- Function: the face to which a user bolts a brushless motor at the end of a drone's arm.
- Datum: motor axis, x outwards along the arm.
- Motors have four M3 screws, 90 degrees apart on the diagonals, on a 16, 19 or 25 mm circle. Their shaft ends, up to 7 mm across, pass below the face.
- It lies in a plastic bed 39.2 mm wide that starts at x = -27. The bed's rails turn in by 2 mm a side from x = 24 outwards, beside the plate's corners. M2.5 screws hold it at 42 x 30 mm.
- Screw heads bear on the underside.
- Load: 20 N upwards, or a 50 N push by hand along the motor's axis; vibration. Outdoors.
- Low mass at the arm's tip is wanted.
- 2,000 a year.

One plate must suit three motor patterns. Separate holes for 16 and 19 mm circles would run into each other, being 1.5 mm apart, so each diagonal has one slot, 3.2 mm wide, for screws 7.5 to 16 mm from the axis. An 8 mm centre hole clears the shaft; 1.9 mm of material remains between it and each slot.

Carbon/epoxy sheet keeps its thickness under the screws, where plastic would creep, and is light. At 1.5 mm thick it has only 50 / 4 = 12.5 N to take at each screw, besides the screw's own tension.

The plate measures 53.6 x 38.8 mm, which leaves 0.2 mm a side in the bed. The outer corners have 5 mm radii to clear the turned-in rails, the inner ones 2 mm. Four 2.8 mm holes take the fixing screws. Everything goes straight through, so it is routed flat.

The model, in FreeCAD:

```python
"""Motor plate."""

import FreeCAD as App
import Part
from FreeCAD import Vector

SHEET = 1.5
M25_HOLE = 2.8
M3_HOLE = 3.2
MOTOR_PLATE = (53.6, 38.8)
MOTOR_PLATE_CORNERS = (2, 5)
PLATE_SCREWS = (42, 30)
SHAFT_HOLE, MOTOR_SLOT_RS, MOTOR_SLOT_W = 8, (7.5, 16), M3_HOLE  # M3 motor patterns 16, 19 and 25 mm


def corners(x, y):
    return [(i * x / 2, j * y / 2) for i, j in ((1, 1), (-1, 1), (-1, -1), (1, -1))]


def upright_edges(shape, side):
    return [e for e in shape.Edges if e.BoundBox.ZLength > SHEET / 2 and side * e.CenterOfMass.x > 0]


def motor_slot():
    (r0, r1), w = MOTOR_SLOT_RS, MOTOR_SLOT_W / 2
    outline = Part.Wire([
        Part.LineSegment(Vector(r0, -w, 0), Vector(r1, -w, 0)).toShape(),
        Part.Arc(Vector(r1, -w, 0), Vector(r1 + w, 0, 0), Vector(r1, w, 0)).toShape(),
        Part.LineSegment(Vector(r1, w, 0), Vector(r0, w, 0)).toShape(),
        Part.Arc(Vector(r0, w, 0), Vector(r0 - w, 0, 0), Vector(r0, -w, 0)).toShape(),
    ])
    return Part.Face(outline).extrude(Vector(0, 0, SHEET))


plate = Part.makeBox(*MOTOR_PLATE, SHEET, Vector(-MOTOR_PLATE[0] / 2, -MOTOR_PLATE[1] / 2, 0))
plate = plate.makeFillet(MOTOR_PLATE_CORNERS[0], upright_edges(plate, -1))
plate = plate.makeFillet(MOTOR_PLATE_CORNERS[1], upright_edges(plate, 1))

slot = motor_slot()
cutters = [slot.rotated(Vector(0, 0, 0), Vector(0, 0, 1), 45 + 90 * i) for i in range(4)]
cutters.append(Part.makeCylinder(SHAFT_HOLE / 2, SHEET))
for x, y in corners(*PLATE_SCREWS):
    cutters.append(Part.makeCylinder(M25_HOLE / 2, SHEET, Vector(x, y, 0)))

result = plate.cut(cutters)
Part.show(result)
```
